- The front end of a moving bridge shows open screw holes and an unused cable entry. This part hides them and keeps dust out.
- It lies on an aluminium block 240 wide and 135 high, with 3 mm bevels. Datum: the block's front face, y from its middle, z from its base.
- Cable entry: 32 diameter, 21 deep, at y -50, z 37.
- Screw holes: 11 diameter, 80 deep, at y -72, 72 and 110, z 10 and 125.
- An M6 set screw comes through the block's base at y -50, 9 behind the front face, and ends in the cable entry.
- The visible face must stay plain, and the part must come off with one key.
- In a crash it stops with the bridge, at about 50 m/s² along z.
- 40 a year; sizes in mm.

A plain face rules out screws from the front, but the block offers two holes and a set screw. So the cover is a 4 mm plate with two round pegs on its back, milled in one piece from 6061-T6 plate in two set-ups. At 40 a year that is simpler than joining pegs to a sheet.

The larger peg is 31.8 in diameter and fills the 32 cable entry. The smaller one, 10.8, enters the screw hole at y 72, z 125. The two stand 150 apart, so 0.2 of play hardly lets the cover turn. They also take the jolt of a crash, 0.4 kg x 50 = 20 N.

Both pegs are 15 long. The set screw meets the large one 9 behind the face, with 6 of peg beyond it, and the entry is deep enough at 21. Chamfers of 0.5 lead the pegs in. The outline repeats the block's bevels, and black anodising protects the face.

The part in CadQuery (millimetres):

```python
"""Drive end cover."""

import cadquery as cq

MODULE_H = 135
Y_W = 240
EDGE = 3
PORT_Z = (10, 125)
PORTS = {axis: [(y, z) for y in across for z in PORT_Z] for axis, across in (("X", (-75, 75)), ("Y", (-72, 72, 110)))}  # places (y, z) of screw holes; this block has those under "Y"
ENTRY_AT = (-50, 37)
ENTRY_D = 32
END_COVER_T = 4
PEG_L = 15
PEG_PLAY = 0.2
PEG_AT = PORTS["Y"][3]
SINK = {4: 8, 5: 10, 6: 11, 8: 15}
LEAD_IN = 0.5


def bevelled(width, height, edge):
    """The block's outline."""
    half = [(width / 2 - edge, 0), (width / 2, edge), (width / 2, height - edge), (width / 2 - edge, height)]
    return cq.Workplane("YZ").polyline(half + [(-u, v) for u, v in half[::-1]]).close()


up = 1

cover = bevelled(Y_W, MODULE_H, EDGE).extrude(END_COVER_T)
for (y, z), hole in ((ENTRY_AT, ENTRY_D), (PEG_AT, SINK[6])):
    peg = cq.Workplane("YZ").moveTo(up * y, z).circle((hole - PEG_PLAY) / 2).extrude(-PEG_L)
    cover = cover.union(peg)
cover = cover.faces("<X").edges().chamfer(LEAD_IN)

result = cover
```
